The forearm of a robot is a cast tray with a cast hood on top. The long seam between them must keep workshop dust away from belts and electronics.

Sizes from the elbow's axis, x toward the nose:
- Both rims share one outline: rear end at x = -90 mm with a radius of 85 mm, nose at x = 482 mm with a radius of 57 mm, joined by straight tangents.
- The tray's rim is 7 mm wide, the hood's about 6 mm.
- Eight M5 screws pass at (-39, ±69), (102, ±68), (240, ±59) and (383, ±50) mm, through bosses on the inside of the rims.
- On each screw a steel spacer, 9 mm across and 1 mm thick, sets the gap.
- The hood comes off for service and goes back on the same seal.
- 600 a year.

With about 260 mm of seam between the two screws nearest the nose, the seal has to be soft, and it should recover when the hood is lifted. Closed-cell foam does both. It is cut in one piece from 1.5 mm sheet, so the ring has no joints to leak, and the spacers squeeze it to 1 mm.

The band follows the rim, 0.3 mm inside its outer edge and 6.7 mm wide, so it fills the tray's rim without showing.

The spacers are centred inboard of that band. At each screw the gasket therefore grows a round pad of 14 mm with a 9.2 mm hole. The pad leaves 2.4 mm of foam round the spacer, which ties it to the band and puts all eight spacers in place when the gasket is laid down.

The model, in build123d:

```python
"""Hood gasket."""

import math
from build123d import *

FORE_PLAN = (-90, 482, 85, 57)  # rear, nose, their radii, at the seam
GASKET_FREE = 1.5
SPACER_D = 9
FRAME_WALL = 7
HOOD_SCREWS = [(x, s * y) for x, y in ((102, 68), (240, 59), (383, 50), (-39, 69)) for s in (1, -1)]
UP = (Align.CENTER, Align.CENTER, Align.MIN)


def egg(plan, z, inset=0.0):
    """Two arcs and their common tangents, level at z. plan: rear end, front end, rear radius, front radius."""
    x0, x1, r0, r1 = plan[0] + inset, plan[1] - inset, plan[2] - inset, plan[3] - inset
    lean = math.asin((r0 - r1) / (x1 - r1 - x0 - r0))
    (ax, ay), (bx, by) = [(c + r * math.sin(lean), r * math.cos(lean)) for c, r in ((x0 + r0, r0), (x1 - r1, r1))]
    return Wire([Edge.make_three_point_arc((ax, ay, z), (x0, 0, z), (ax, -ay, z)), Edge.make_line((ax, -ay, z), (bx, -by, z)),
                 Edge.make_three_point_arc((bx, -by, z), (x1, 0, z), (bx, by, z)), Edge.make_line((bx, by, z), (ax, ay, z))])


with BuildPart() as gasket:
    extrude(Face(egg(FORE_PLAN, 0, 0.3), [egg(FORE_PLAN, 0, FRAME_WALL)]), GASKET_FREE, (0, 0, 1))
    with Locations(HOOD_SCREWS):
        Cylinder(7, GASKET_FREE, align=UP)
        Hole(SPACER_D / 2 + 0.1)

result = gasket.part
```
